Each barrel of a toy dart launcher has a loose cover, held down at two places by a small lock that a child pushes in by hand, without tools.
- The cover's roof is flat, 11.8 mm above the barrel's axis. From there the cover can drop 0.12 mm before it meets its rests.
- Through it stands a hooked lug, 4 mm wide along the barrel. Its stem is 2 mm thick. Its head overhangs the stem by 2.45 mm to one side, from 13.2 to 15 mm above the axis. Over the last 1.05 mm to the tip, the head's underside slopes up to 13.8 mm.
- The roof's opening for the lug is 4.1 mm wide along the barrel, and reaches from the ridge to just past the stem.
- The lock comes in from that side, under the head, until it meets the stem.
- A ridge on the roof, 0.45 mm high, starts 2.65 mm from the stem. Its side toward the stem is upright, and its far side is a slope. The lock rides over it, and the ridge must then keep it from backing out.
- No rattle, and it has to survive being taken off now and then.
- Six go into each toy, which makes 300,000 a year.

Between roof and lug there is a gap of 1.4 mm, and whatever fills it locks the cover. I make the lock a small frame that slips over the lug's head. The cover can still drop 0.12 mm onto its rests, which makes the gap 1.52 mm. The frame's lower bar is 1.49 mm high, so it holds the cover down on its rests with 0.03 mm to spare. A bar of 1.37 mm, made for the 1.4 mm alone, would leave 0.15 mm, and the cover would rattle.

The window is 4.2 mm wide for the 4 mm lug. The side bars are 1.7 mm wide, which rests the frame on the roof on both sides of the opening and gives the fingers something to push on, and the top corners are cut off and rounded.

Thickness follows from the ridge. With 2.65 mm between stem and ridge, the frame is 2.6 mm thick: it drops in behind the ridge as soon as it touches the stem.

With the gap filled but for 0.03 mm, a ridge of 0.45 mm asks for 0.42 mm of give. The slope under the head's tip lets the frame in; then the cover's roof and the lug, which are ABS like the frame, bend, and spring back. The frame can't ride back over the ridge's upright side: to take it off, the roof must be pressed down there by the same 0.42 mm. Forced off without that, frame and ridge cut each other. Whether a child's thumb can do it is still to be tried on the first mouldings. The piece is flat, with one opening straight through, so it needs no slides, and many can be moulded in one shot at this number.

The part in CadQuery (millimetres):

```python
"""Cover clip. Pushed sideways onto the lug and over the ridge on the cover's roof, it locks the cover down.

z counts from the barrel's axis. The face of the lug's stem is at y = 0.4, and the clip comes in toward +y.
"""

import cadquery as cq

ROOF_Z = 11.8
LUG_W = 4
LUG_Z = (13.2, 15)
DROP = 0.12  # the cover's way down to its rests, which the lower bar takes up
SIDE = cq.Workplane("XZ", origin=(0, 0.4, 0))

(under, over), half = LUG_Z, LUG_W / 2 + 0.1
bottom, top = under + DROP - 0.03, over + DROP + 0.15

clip = (
    SIDE.polyline([
        (3.8, ROOF_Z), (3.8, over), (2.4, over + 1.6),
        (-2.4, over + 1.6), (-3.8, over), (-3.8, ROOF_Z),
    ])
    .close()
    .extrude(2.6)
    .edges("|Y and (not <Z)")
    .fillet(1)
)
pocket = SIDE.center(0, (bottom + top) / 2).rect(2 * half, top - bottom).extrude(2.6)

result = clip.cut(pocket)
```
